A snap fastening on a chest's lid needs a spring that draws its crossbar upward. Distances are up from the lid's lower edge and out from its wood.

The bar is 1.5 × 0.76 mm and lies on a steel plate whose face is 1.2 mm out. At rest its upper edge is 6.6 mm up. It is pulled down by up to 0.8 mm, and turns with the loop. We want about 4 N at rest and no more than 9 N at full travel, with the bar kept down on the plate.

The plate has a slot 6.2 mm wide, from 11.8 to 12.4 mm up, with free space behind it down to the wood. A housing encloses everything: 7.08 mm wide inside, with its roof 6.04 mm out and 0.94 mm radii beside the roof. Its upper end is a half circle that closes 14 mm up.

The spring must last 2,000 openings without taking a set, and go in by hand without fasteners. Yearly need: 50,000.

A coil that draws the bar up would need a hook at each end, while a clip can reach over the bar and push it from below. I bend a 0.2 × 6 mm strip of spring steel into a bridge with two legs. The rear leg hooks into the plate's slot, and the front leg bears on the lower side of the bar and draws it up. The housing keeps the clip from lifting out.

In place, the front leg splays by about 10°, so its push also has a part that keeps the bar on the plate. It ends 0.1 mm above the plate. The bridge clears the roof by 0.2 mm and the radii beside it by 0.1 mm.

I estimate about 4 N at rest, and 8.5 N at full travel. The stress is then 8.5 × 4.75 / (6 × 0.2² / 6) = 1,010 MPa, about 0.5% strain, so the strip has to be hardened. The bends have an inner radius of 1.2 mm, six thicknesses. Force and life are still to be tested.

The model shows the clip as it is formed, not as it sits. Formed to the shape in which it sits, its front leg would stand 0.2 mm off the flat bar and give no force at rest. My estimate rises by 4.5 N over 0.8 mm, or 5.6 N/mm, so 4 N takes 0.7 mm. Both bends are therefore closed by 6.7° more, so that the free legs stand 0.7 + 0.2 = 0.9 mm closer at the bar. They are spread by hand to go over it.

The model, in FreeCAD:

```python
"""Leaf spring. About the centre of its front bend, as formed, before it is spread over the bar: y is up the lid, z out from its wood."""

from math import cos, hypot, radians, sin, tan
import FreeCAD as App
import Part
from FreeCAD import Vector

PLATE_H = 1.2
LOOP_T = 0.76
BAR_W = 1.5
WINDOW_END = 6.6
BAR_R = hypot(BAR_W, LOOP_T) / 2
PIVOT_Y, PIVOT_Z = WINDOW_END - BAR_R, PLATE_H + BAR_R
SPRING_T = 0.2
SPRING_W = 6
SPRING_R = 1.2
SPRING_SPLAY = 10
SPRING_SLOT_Y = 11.8
SPRING_BEND_Z = 4.45
SPRING_TOE = PLATE_H + 0.1
SPRING_HEEL = 0.4
SPRING_BEND_Y = PIVOT_Y + (SPRING_BEND_Z - PIVOT_Z) * tan(radians(SPRING_SPLAY)) + (SPRING_R - BAR_R) / cos(radians(SPRING_SPLAY))
SPRING_BACK = SPRING_SLOT_Y - SPRING_R - SPRING_BEND_Y
SPRING_FRONT_LEG = (SPRING_BEND_Z - SPRING_TOE) / cos(radians(SPRING_SPLAY)) + SPRING_R * tan(radians(SPRING_SPLAY))
SPRING_REAR_LEG = SPRING_BEND_Z - SPRING_HEEL
# The sizes above are those of the clip as it sits. Free, each bend is closed further, which brings the legs 0.9 closer at the bar.
SPRING_CLOSE = 6.7
SPRING_BRIDGE = SPRING_BACK - 2 * (SPRING_R + SPRING_T / 2) * radians(SPRING_CLOSE)  # the strip keeps its length


def front_leg(radius, distance):
    """Point on the splayed front leg, at a distance down from its bend."""
    a = radians(SPRING_SPLAY - SPRING_CLOSE)
    return Vector(-SPRING_W / 2, -radius * cos(a) - distance * sin(a), radius * sin(a) - distance * cos(a))


def rear_leg(radius, distance):
    """Point on the rear leg, which leans in while free, at a distance down from its bend."""
    a = radians(SPRING_CLOSE)
    return Vector(-SPRING_W / 2, SPRING_BRIDGE + radius * cos(a) - distance * sin(a), -radius * sin(a) - distance * cos(a))


def bend(y, radius, angle):
    """Point on the bend centred at y, at an angle from the y axis towards z."""
    a = radians(angle)
    return Vector(-SPRING_W / 2, y + radius * cos(a), radius * sin(a))


outer_r = SPRING_R + SPRING_T
front_mid = 135 - (SPRING_SPLAY - SPRING_CLOSE) / 2
rear_mid = 45 - SPRING_CLOSE / 2

edges = [
    Part.LineSegment(front_leg(SPRING_R, SPRING_FRONT_LEG), front_leg(SPRING_R, 0)),
    Part.Arc(front_leg(SPRING_R, 0), bend(0, SPRING_R, front_mid), bend(0, SPRING_R, 90)),
    Part.LineSegment(bend(0, SPRING_R, 90), bend(SPRING_BRIDGE, SPRING_R, 90)),
    Part.Arc(bend(SPRING_BRIDGE, SPRING_R, 90), bend(SPRING_BRIDGE, SPRING_R, rear_mid), rear_leg(SPRING_R, 0)),
    Part.LineSegment(rear_leg(SPRING_R, 0), rear_leg(SPRING_R, SPRING_REAR_LEG)),
    Part.LineSegment(rear_leg(SPRING_R, SPRING_REAR_LEG), rear_leg(outer_r, SPRING_REAR_LEG)),
    Part.LineSegment(rear_leg(outer_r, SPRING_REAR_LEG), rear_leg(outer_r, 0)),
    Part.Arc(rear_leg(outer_r, 0), bend(SPRING_BRIDGE, outer_r, rear_mid), bend(SPRING_BRIDGE, outer_r, 90)),
    Part.LineSegment(bend(SPRING_BRIDGE, outer_r, 90), bend(0, outer_r, 90)),
    Part.Arc(bend(0, outer_r, 90), bend(0, outer_r, front_mid), front_leg(outer_r, 0)),
    Part.LineSegment(front_leg(outer_r, 0), front_leg(outer_r, SPRING_FRONT_LEG)),
    Part.LineSegment(front_leg(outer_r, SPRING_FRONT_LEG), front_leg(SPRING_R, SPRING_FRONT_LEG)),
]

profile = Part.Face(Part.Wire([edge.toShape() for edge in edges]))
result = profile.extrude(Vector(SPRING_W, 0, 0))
Part.show(result)
```
